- Front end of a sealed stepper motor: carries the front bearing and bolts the motor to a machine. 5,000 a year.
- Datum: mounting face and shaft axis; distances run rearward.
- Machine: sharp-edged bore for a 38.1 mm pilot up to 1.6 mm high; four M4 cap screws on a 47.14 mm square, heads behind a 60 mm square flange.
- Bearing: 22 mm outside, from 3 to 10 mm, held both ways. The 8 mm shaft passes forward.
- Stator: joint at 12 mm, 60 mm square, corner recesses with walls 19.8 mm off the axis, bore 35.16 mm. The rotor gap is only 0.08 mm; the rotor begins at 14.5 mm.
- Winding: reaches 5.7 mm forward of the joint, from 18.8 mm radius to an octagon 27.1 mm from axis to flats.
- Four M3 tie screws at (-16.5, 26.5) and each quarter turn; heads with seals, 3.7 mm high, must lie below the mounting face.
- Loads: 75 N radial at the shaft's tip, 20.6 mm ahead; 15 N axial. Hosed down (IP65), except at the shaft's exit, which only the bearing's own seals close.

The tight rotor gap decides this part. The bearing seat has to be true to the stator bore, so a 35.15 mm spigot enters that bore and is cut in the same chucking as the 22.01 mm seat.

At this volume a die pays, and A380 gives the coil room, the recesses and six cored pockets round the bearing boss directly. The coil room is 6.8 mm deep, which clears the winding by 1.1 mm and leaves a floor of 5.2 mm, about 1.3 mm at the notches.

The bearing sits between a shoulder and a circlip groove. The 12 mm exit ahead of it has no shaft seal, and the bearing's own seals won't stop a jet, so the machine must keep the hose off it. The flange is 7.5 mm thick. Behind it the recesses leave 3.8 mm from each mounting hole's centre, enough for an M4 head of 3.5 mm radius. Notches 4 mm deep sink the tie screw heads 0.3 mm below the mounting face. Reliefs at the roots of pilot and spigot let both faces seat against sharp-edged bores.

CAD program (FreeCAD, mm):

```python
"""Front bell."""

import math
import FreeCAD as App
import Part
from FreeCAD import Vector

FRAME = 60
RECESS = 19.8  # from the axis to the walls of the corner recesses
LOBE_R = 3.3
ROOT_R = 3.5  # leaves 3.8 round each mounting hole, for an M4 cap screw (ISO 4762) without a washer
OUTER_DRAFT = 0.55
CORE_DRAFT, CAST_R = 2.5, 1
FLANGE_T = 7.5
FLANGE_R = 2.5
MOUNT_SQUARE = 47.14
MOUNT_D = 5
PILOT_D = 38.1
PILOT_H = 1.6
DISH_D = 22
DISH_DEEP = 0.5
DISH_SLOT_W, DISH_SLOT_DEEP, DISH_SLOT_TO, DISH_SLOT_TURN = 2, 1, 9.6, 130
EXIT_D = 12
PILOT_NECK_W, PILOT_NECK_DEEP = 0.5, 0.2  # lets the flange seat on a sharp-edged bore
EDGE = 0.3
TIE_AT = (-16.5, 26.5)
TIE_HOLE_D = 3.3
NOTCH_W = 7
NOTCH_DEEP = 4
FRONT_L = 12
COIL_ROOM_AT, COIL_ROOM_R = 27.8, 8  # an octagon
HUB_R = 18
HUB_INNER_R = 15.7
SPIGOT_H = 1.5
SPIGOT_PLAY = 0.01
SPIGOT_RELIEF = 0.5  # the spigot's root lies below the joint face, clear of the stator's sharp bore
FRONT_ROOM_DEEP = 6.8
FRONT_BOSS_Z = 12.6
HUB_POCKETS, HUB_POCKET_R, HUB_POCKET_W, HUB_POCKET_ARC, HUB_POCKET_DEEP = 6, 14.3, 2.2, 42, 7.5
BEARING_W = 7
FRONT_BEARING_Z = 3
BEARING_SEAT_D = 22.01  # the front ring lies between a shoulder and a circlip and locates the rotor; the rear one slides
CLIP_GROOVE_D, CLIP_GROOVE_W = 23, 1.1  # DIN 472
RELIEF_D, RELIEF_DEEP = 18.5, 0.5
POLES = 8
BORE_D = 35.16  # leaves an air gap of 0.08
SPIGOT_D = BORE_D - SPIGOT_PLAY
POLE_PITCH = 360 / POLES


def turned(point, degrees):
    """The point turned about the axis; what follows x and y is kept."""
    c, s = math.cos(math.radians(degrees)), math.sin(math.radians(degrees))
    return (point[0] * c - point[1] * s, point[0] * s + point[1] * c, *point[2:])


def lean(length, degrees):
    return length * math.tan(math.radians(degrees))


def outline(corners, z):
    """A closed wire at height z through corners (x, y, radius)."""
    points = [Vector(x, y, z) for x, y, radius in corners]
    arcs = []
    for i, corner in enumerate(points):
        radius = corners[i][2]
        before = (points[i - 1] - corner).normalize()
        after = (points[(i + 1) % len(points)] - corner).normalize()
        half_angle = before.getAngle(after) / 2
        inward = (before + after).normalize()
        reach = radius / math.tan(half_angle)
        arcs.append((corner + before * reach,
                     corner + inward * (radius / math.sin(half_angle) - radius),
                     corner + after * reach))
    edges = []
    for i, arc in enumerate(arcs):
        edges.append(Part.LineSegment(arcs[i - 1][2], arc[0]).toShape())
        edges.append(Part.Arc(*arc).toShape())
    return Part.Wire(edges)


TIES_AT = [turned(TIE_AT, 90 * k) for k in range(4)]


def flange_corners(inset=0):
    return [turned((FRAME / 2 - inset, FRAME / 2 - inset, FLANGE_R - inset), 90 * k) for k in range(4)]


def body_corners(half=FRAME / 2, inset=0):
    """The square with its four recessed corners."""
    half -= inset
    wall = RECESS + half - FRAME / 2
    lobe, root = LOBE_R - inset, ROOT_R + inset
    return [turned(c, 90 * k) for k in range(4) for c in ((half, wall, lobe), (wall, wall, root), (wall, half, lobe))]


def octagon(apothem, radius, z):
    """A wire with a side across each pole."""
    return outline([(*turned((apothem, lean(apothem, POLE_PITCH / 2)), k * POLE_PITCH), radius) for k in range(POLES)], z)


def coil_room(face, floor):
    """The room for the coil ends round a bell's hub, from its joint face to its floor."""
    draft = lean(face - floor, CORE_DRAFT)
    room = Part.makeLoft([octagon(COIL_ROOM_AT - draft, COIL_ROOM_R - draft, floor),
                          octagon(COIL_ROOM_AT, COIL_ROOM_R, face)], True, True)
    room = room.cut(Part.makeCone(HUB_R + draft, HUB_R, face - floor, Vector(0, 0, floor)))
    return room.makeFillet(CAST_R, [e for e in room.Edges if abs(e.CenterOfMass.z - floor) < 0.01])


def pocket_outline(start, width, z):
    """An arc-shaped slot with round ends."""
    end, middle = start + HUB_POCKET_ARC, start + HUB_POCKET_ARC / 2
    inner, outer = HUB_POCKET_R - width / 2, HUB_POCKET_R + width / 2

    def at(x, y, degrees):
        return Vector(*turned((x, y, z), degrees))

    return Part.Wire([
        Part.Arc(at(outer, 0, start), at(outer, 0, middle), at(outer, 0, end)).toShape(),
        Part.Arc(at(outer, 0, end), at(HUB_POCKET_R, width / 2, end), at(inner, 0, end)).toShape(),
        Part.Arc(at(inner, 0, end), at(inner, 0, middle), at(inner, 0, start)).toShape(),
        Part.Arc(at(inner, 0, start), at(HUB_POCKET_R, -width / 2, start), at(outer, 0, start)).toShape(),
    ])


def hub_pockets(z):
    """Cored pockets between a bearing boss and its spigot; the ribs between them tie the two together."""
    floor_w = HUB_POCKET_W - 2 * lean(HUB_POCKET_DEEP, CORE_DRAFT)
    return [Part.makeLoft([pocket_outline(k * 360 / HUB_POCKETS, floor_w, z - HUB_POCKET_DEEP),
                           pocket_outline(k * 360 / HUB_POCKETS, HUB_POCKET_W, z)], True, True)
            for k in range(HUB_POCKETS)]


def front_bell_body():
    """The front bell as the die forms it."""
    flange = Part.makeLoft([outline(flange_corners(), 0),
                            outline(flange_corners(lean(FLANGE_T, OUTER_DRAFT)), FLANGE_T)], True, True)
    half = FRAME / 2 - lean(FLANGE_T, OUTER_DRAFT)
    upper = Part.makeLoft([outline(body_corners(half), FLANGE_T),
                           outline(body_corners(half, lean(FRONT_L - FLANGE_T, OUTER_DRAFT)), FRONT_L)], True, True)
    body = flange.fuse(upper).removeSplitter()
    body = body.cut(coil_room(FRONT_L, FRONT_L - FRONT_ROOM_DEEP))
    top = FRONT_L + SPIGOT_H
    body = body.fuse(Part.makeCylinder(SPIGOT_D / 2, SPIGOT_H, Vector(0, 0, FRONT_L)))  # spigot
    body = body.cut(Part.makeCone(HUB_INNER_R, HUB_INNER_R + lean(top - FRONT_BOSS_Z, CORE_DRAFT),
                                  top - FRONT_BOSS_Z, Vector(0, 0, FRONT_BOSS_Z)))
    for pocket in hub_pockets(FRONT_BOSS_Z):
        body = body.cut(pocket)
    return body.removeSplitter()


def ring(bore, outside, thickness, z):
    base = Vector(0, 0, z)
    return Part.makeCylinder(outside / 2, thickness, base).cut(Part.makeCylinder(bore / 2, thickness, base))


bell = front_bell_body()
bell = bell.fuse(Part.makeCylinder(PILOT_D / 2, PILOT_H, Vector(0, 0, -PILOT_H))).removeSplitter()
# outer edges of pilot and spigot
ends = [e for e in bell.Edges
        if e.CenterOfMass.z < -PILOT_H + 0.01
        or (e.CenterOfMass.z > FRONT_L + SPIGOT_H - 0.01 and e.BoundBox.XMax > HUB_INNER_R + 1)]
bell = bell.makeChamfer(EDGE, ends)

dish, relief = DISH_DEEP - PILOT_H, FRONT_BEARING_Z - RELIEF_DEEP
bore = [(0, -PILOT_H), (DISH_D / 2, -PILOT_H), (DISH_D / 2 - EDGE, dish), (EXIT_D / 2 + EDGE, dish), (EXIT_D / 2, dish + EDGE), (EXIT_D / 2, relief),
        (RELIEF_D / 2, relief), (RELIEF_D / 2, FRONT_BEARING_Z), (BEARING_SEAT_D / 2, FRONT_BEARING_Z), (BEARING_SEAT_D / 2, FRONT_BOSS_Z - EDGE),
        (BEARING_SEAT_D / 2 + EDGE, FRONT_BOSS_Z), (0, FRONT_BOSS_Z)]
section = Part.Face(Part.makePolygon([Vector(r, 0, z) for r, z in bore + bore[:1]]))
bell = bell.cut(section.revolve(Vector(0, 0, 0), Vector(0, 0, 1), 360))

# circlip groove
bell = bell.cut(Part.makeCylinder(CLIP_GROOVE_D / 2, CLIP_GROOVE_W, Vector(0, 0, FRONT_BEARING_Z + BEARING_W)))

# reliefs at the roots of spigot and pilot
bell = bell.cut(ring(SPIGOT_D, 2 * (HUB_R + CAST_R), SPIGOT_RELIEF, FRONT_L - SPIGOT_RELIEF))
bell = bell.cut(ring(PILOT_D - 2 * PILOT_NECK_DEEP, FRAME, PILOT_NECK_W, -PILOT_NECK_W))

# slot across the dish
slot = Part.makeBox(DISH_SLOT_TO, DISH_SLOT_W, DISH_SLOT_DEEP, Vector(0, -DISH_SLOT_W / 2, dish))
slot = slot.fuse(Part.makeCylinder(DISH_SLOT_W / 2, DISH_SLOT_DEEP, Vector(DISH_SLOT_TO, 0, dish))).removeSplitter()
slot.rotate(Vector(0, 0, 0), Vector(0, 0, 1), DISH_SLOT_TURN)
bell = bell.cut(slot)

# notches for the tie screws' heads
notch = Part.makeBox(NOTCH_W, NOTCH_W, NOTCH_DEEP, Vector(TIE_AT[0] - NOTCH_W / 2, TIE_AT[1], 0))
notch = notch.fuse(Part.makeCylinder(NOTCH_W / 2, NOTCH_DEEP, Vector(*TIE_AT, 0))).removeSplitter()
for k in range(4):
    bell = bell.cut(notch.rotated(Vector(0, 0, 0), Vector(0, 0, 1), 90 * k))

for x, y in TIES_AT:
    bell = bell.cut(Part.makeCylinder(TIE_HOLE_D / 2, FRONT_L + 2, Vector(x, y, -1)))

for k in range(4):
    at = Vector(*turned((MOUNT_SQUARE / 2, MOUNT_SQUARE / 2, 0), 90 * k))
    bell = bell.cut(Part.makeCylinder(MOUNT_D / 2, FRONT_L, at))
    bell = bell.cut(Part.makeCone(MOUNT_D / 2 + EDGE, MOUNT_D / 2, EDGE, at))

result = bell.removeSplitter()
Part.show(result)
```
